Six leads leave the end of a drone's speed controller and dive into the arm through a port in its top. Something must close that port round them against rain and stop them chafing on the metal.

The port is 28 mm along the arm and 36 mm across, with 8 mm corners, in a flat seat. The wall under the seat is 14 mm thick at its thinnest. Datum: its centre, x outward. The controller's end stands at x = −27. Five leads, 8.5 mm over their insulation, leave it 21 mm above the seat at y = 0, ±9 and ±18; the outer two are the supply. A 4 mm signal lead leaves at y = 0, 11 mm above the seat.

The leads are already in place, with their plugs on, when the port is closed. Rotor wash and vibration are constant. 48 a year.

The piece has to yield to the leads and stand weather and ozone, so it is EPDM, laser-cut from 5 mm sheet. A mould would not pay at this number.

It is 28.6 × 36.6 mm, 0.6 mm larger than the port each way, and holds itself in by that squeeze. Sealant finishes the joint.

Each lead has a hole of its own size. The low signal lead turns down first, at x = −9.5. The two supply leads follow at x = −6, y = ±11.5, and the other three at x = −0.5 and 6. Staggering them fits five thick leads in 36 mm and leaves at least 2.5 mm of rubber round every hole.

As the plugs are wider than the holes, the fitter slits the rubber to each hole with a knife, folds it round the leads and closes the slits with sealant.

CAD program (CadQuery, mm):

```python
"""Lead grommet. Closes the upper port, flush with the seat. z = 0 is its underside, 5 mm below the seat."""

import cadquery as cq

PORT_SIZE = (28, 36)
PORT_R = 8
GROMMET_T, SQUEEZE = 5, 0.6
POWER_D, SIGNAL_D = 8.5, 4  # over the insulation: 16 mm2 silicone lead, signal lead
PHASE_Y = 9
PHASE_WAYS, FEED_WAYS, PULSE_WAY = [(6, -PHASE_Y), (-0.5, 0), (6, PHASE_Y)], [(-6, 11.5), (-6, -11.5)], (-9.5, 0)  # a hole for each lead, from the port's middle

result = (
    cq.Workplane("XY")
    .box(PORT_SIZE[0] + SQUEEZE, PORT_SIZE[1] + SQUEEZE, GROMMET_T, centered=(True, True, False))
    .edges("|Z")
    .fillet(PORT_R + SQUEEZE / 2)
    .faces(">Z")
    .workplane(origin=(0, 0, GROMMET_T))
    # slit with a knife to go round its lead, and closed with sealant
    .pushPoints(PHASE_WAYS + FEED_WAYS)
    .hole(POWER_D)
    .pushPoints([PULSE_WAY])
    .hole(SIGNAL_D)
)
```
